This is the pressure tube of a single-acting lift cylinder; a truck has two, so we need 400 a year.

Take the tube's lower end as z = 0.

- The piston runs in a 40 mm bore over a stroke of 1,380 mm. At rest its foot is at z = 8. Its seal begins 11.5 mm above the foot, and its upper guide ring ends 79.5 mm above it.
- A base closes the lower end and a head the upper one. Both will be machined to suit your outside diameter.
- Oil under the piston reaches 185 bar at the relief valve. At full lift the piston presses on the head with all of it.
- A bleed screw must open just under the resting seal, on the front. It is M5, 4.8 mm long under its collar, with a flat seal 9 mm across and 1 mm thick.
- A mast rail and a side plate each stand 30 mm from the axis.

Cylinder tube is sold with its bore already honed to H8, so the long bore needs no machining here. I choose S355 tube of 50 x 40 mm and saw it to 1,473 mm.

The 5 mm wall carries 18.5 x 40 / (2 x 5) = 74 MPa of hoop stress at the relief pressure. When the piston meets the head, 23.2 kN pulls on 707 mm², which adds 33 MPa lengthwise. The outside leaves 5 mm to the rail and to the side plate.

At full lift the upper guide ring ends at z = 1,467.5, so the length keeps it in the honed bore. A small chamfer at the mouth leads the piston in.

The bleed hole is at z = 13, under the seal at 19.5. A flat of 12 mm diameter is cut there, because the seal can't close on a round tube. It leaves 4 mm of wall. With its 1 mm seal the screw reaches 3.8 mm in, so it stays clear of the piston.

CAD program (build123d, mm):

```python
"""Cylinder barrel. Honed tube; the spot-faced bleed hole lies under the piston seal's lowest place."""

from build123d import *

X = Vector(1, 0, 0)
Y = Vector(0, 1, 0)
CUT = Mode.SUBTRACT
STROKE = 1380
BORE = 40
BARREL_D = 50
BARREL_TOP, GLAND_Z, GLAND_L = 1600, 1655, 40
PISTON_H = 100
RAM_FLOOR = GLAND_Z - GLAND_L - STROKE - PISTON_H
BASE_H, BLEED_Z = RAM_FLOOR - 8, RAM_FLOOR + 5
BLEED_X = 24
BLEED_FACE_D = 12


def across(axis, height=0):
    """The sketch plane square to an axis: (y, z) across X, (x, z) across Y, (x, y) across Z."""
    return Pos(axis * height) * Location(Plane.YZ if axis == X else Plane.XZ if axis == Y else Plane.XY)


def outline(*corners):
    """A polygon; a third number rounds that corner."""
    with BuildSketch() as sketch:
        Polygon(*[corner[:2] for corner in corners], align=None)
        for u, v, *radius in corners:
            if radius and radius[0]:
                fillet(sketch.vertices().sort_by_distance((u, v, 0))[0], radius[0])
    return sketch.sketch


def pad(sketch, axis, start, end, mode=Mode.ADD):
    extrude(across(axis, start) * sketch, amount=end - start, dir=axis, mode=mode)


def discs(diameter, points):
    with BuildSketch() as sketch:
        with Locations(*points):
            Circle(diameter / 2)
    return sketch.sketch


def boss(diameter, axis, start, end, points=((0, 0),), mode=Mode.ADD):
    pad(discs(diameter, points), axis, start, end, mode)


def holes(diameter, axis, start, end, points=((0, 0),)):
    boss(diameter, axis, start, end, points, CUT)


def turned(*corners, place=Location(), mode=Mode.ADD):
    """A profile of (diameter, z) revolved about z."""
    section = place * (Plane.XZ * outline(*[(d / 2, *rest) for d, *rest in corners]))
    revolve(section, Axis.Z.located(place), mode=mode)


with BuildPart() as barrel:
    top = BARREL_TOP - BASE_H
    turned((BORE, 0), (BARREL_D, 0), (BARREL_D, top), (BORE + 1, top), (BORE, top - 0.5))
    holes(BLEED_FACE_D, X, -BARREL_D, -BLEED_X, [(0, BLEED_Z - BASE_H)])
    holes(5, X, -BARREL_D, 0, [(0, BLEED_Z - BASE_H)])

result = barrel.part
```
